Twelve coils of a motor stator must be joined into three phases of four in series, with a common star point. This part guides and separates the joining wires. Heights are from the end of the core, angles about the shaft.
- Coils sit every 30° from 0°; their 0.85 mm ends rise 7° to either side of each. Every third coil belongs to the same phase.
- End turns reach 11.1 high. A sleeved temperature sensor lies on them at 180°, 40 to 49 from the axis and up to 14.2 high; its 2.7 mm lead runs inward, then up at a radius of 31.9.
- Support: a former's rim, 101 to 104 across and 11.8 high, with notches 6.1 wide at 0°, 120° and 210°, floors at 9.8.
- Three supply terminals, 2.16 across and 6 long, at 143°, 173° and 203°.
- A star splice 9.2 x 2 x 2, near 133°.
- Free space: 60 to 104 across, up to 23 high.
- Up to 720 V between phases, 133 °C, resin impregnation.
- 12,000 a year.

Wires of different phases must not touch, so each phase gets a circular channel of its own, at radii of 40.4, 44 and 47.6 mm. Channels are 3 mm deep and, at their floor, 2.5 mm wide with 1.1 mm walls between. A jumper then runs 76° from one coil to the next of its phase without crossing a neighbour.

The ring is moulded in PPS with 40% glass, for the 133 °C and the resin. Everything opens along the axis, so a plain two-part mould makes it. It parts at the floor's underside. Upright walls would drag in it, since this stiff plastic does not give, so the channel walls, the ring's edges and the holes have 0.5° of draft. Over its depth a channel widens upward by 0.05 mm, and the walls between thin from 1.1 to 1.05 mm.

Its floor lies 14.5 mm above the core, 3.4 mm clear of the end turns and 0.3 mm clear of the sensor, on three legs that stand in the former's notches. Their uneven angles allow only one position. The floor has 24 holes, 2.2 mm wide at its underside, one for each coil end. Round three of them towers rise to 6 mm above the floor's underside and enclose the supply terminals over their full length. A pocket cut radially across all three channels holds the star splice at 133°. It is 2.2 mm wide at the floor: at 2 mm, just like the splice, it would leave no play, and a splice at the upper end of its tolerance would not go in.

The model, in CadQuery:

```python
"""Connection ring. z = 0 is the floor's underside, 14.5 above the end of the core; z points away from the core."""

import math
import cadquery as cq

FRONT_LENGTH = 56
RING_LENGTH = 22
HOUSING_LENGTH = 70
RING_AT = FRONT_LENGTH
HOUSING_AT = RING_AT + RING_LENGTH
STACK_MIDDLE = HOUSING_AT + HOUSING_LENGTH / 2
STACK_LENGTH = 65
SLOTS = 12
STACK_AT = STACK_MIDDLE - STACK_LENGTH / 2
HALF_PITCH = 180 / SLOTS
FORMER_HIGH = 11.8
WIRING_AT, WIRING_FLOOR, WIRING_HIGH, WIRING_D, PHASE_RADII, PHASE_CHANNEL, PHASE_WALL = 160, 1.5, 4.5, 103, (40.4, 44, 47.6), 2.5, 1.1
LEG_TURNS, LEG_WIDE, LEG_THICK, NOTCH_DEEP = (0, 120, 210), 6, 1.2, 2
FIRST_TOOTH, COIL_END_TURN, TERMINAL_D, TERMINAL_LENGTH, STAR_TURN, STAR_BRIDGE = 5, 7, 2.2, 6, 133, (9.2, 2, 2)
DRAFT, STAR_PLAY = 0.5, 0.2  # the draft in degrees


def turned(point, degrees):
    """A point of the cross-section, turned about the shaft."""
    c, s = math.cos(math.radians(degrees)), math.sin(math.radians(degrees))
    return (point[0] * c - point[1] * s, point[0] * s + point[1] * c)


FIRST_TEETH = range(FIRST_TOOTH, FIRST_TOOTH + len(PHASE_RADII))


def lean(length, degrees):
    return length * math.tan(math.radians(degrees))


def coil_end(tooth, side):
    """Where the start (-1) or the finish (1) of a coil comes up into the channel of its phase: radius and turn."""
    return PHASE_RADII[(tooth - FIRST_TOOTH) % len(PHASE_RADII)], 2 * HALF_PITCH * tooth + side * COIL_END_TURN


def coil_spot(tooth, side):
    r, turn = coil_end(tooth, side)
    return turned((r, 0), turn)


reach, terminals = PHASE_CHANNEL / 2 + PHASE_WALL, [coil_spot(tooth, -1) for tooth in FIRST_TEETH]
inside, outside, half = PHASE_RADII[0] - reach, PHASE_RADII[-1] + reach, PHASE_CHANNEL / 2
slope = lean(WIRING_HIGH - WIRING_FLOOR, DRAFT)
channels = [point for r in PHASE_RADII[::-1] for point in ((r + half + slope, WIRING_HIGH), (r + half, WIRING_FLOOR), (r - half, WIRING_FLOOR), (r - half - slope, WIRING_HIGH))]

# the mould parts at z = 0: upward from there the ring's edges draw in, and channels, holes and pocket widen
ring = (
    cq.Workplane("XZ")
    .polyline([(inside, 0), (WIRING_D / 2, 0), (WIRING_D / 2 - lean(WIRING_FLOOR, DRAFT), WIRING_FLOOR), (outside, WIRING_FLOOR), (outside - slope, WIRING_HIGH),
               *channels, (inside + lean(WIRING_HIGH, DRAFT), WIRING_HIGH)])
    .close()
    .revolve(360, (0, 0, 0), (0, 1, 0))
)

# a tower round each terminal, a way for each end of a coil, and the seat of the star bridge
towers = (
    cq.Workplane("XY", origin=(0, 0, WIRING_FLOOR))
    .pushPoints(terminals)
    .circle(reach - 0.2)
    .extrude(TERMINAL_LENGTH - WIRING_FLOOR, taper=1)
)
way = cq.Solid.makeCone(TERMINAL_D / 2, TERMINAL_D / 2 + lean(TERMINAL_LENGTH, DRAFT), TERMINAL_LENGTH)
ways = (
    cq.Workplane("XY")
    .pushPoints([coil_spot(tooth, side) for tooth in range(SLOTS) for side in (1, -1)])
    .eachpoint(lambda loc: way.moved(loc))
)
seat = (
    cq.Workplane("XY", origin=(0, 0, WIRING_FLOOR))
    .transformed(rotate=(0, 0, STAR_TURN))
    .center(PHASE_RADII[1], 0)
    .rect(STAR_BRIDGE[0], STAR_BRIDGE[1] + STAR_PLAY)
    .extrude(WIRING_HIGH, taper=-DRAFT)
)
ring = ring.union(towers).cut(ways).cut(seat)

for turn in LEG_TURNS:
    leg = (
        cq.Workplane("XY")
        .transformed(rotate=(0, 0, turn))
        .center(WIRING_D / 2 - 0.1 - LEG_THICK / 2, 0)
        .rect(LEG_THICK, LEG_WIDE)
        .extrude(STACK_AT + STACK_LENGTH + FORMER_HIGH - NOTCH_DEEP - WIRING_AT, taper=0.7)
    )
    ring = ring.union(leg)

result = ring
```
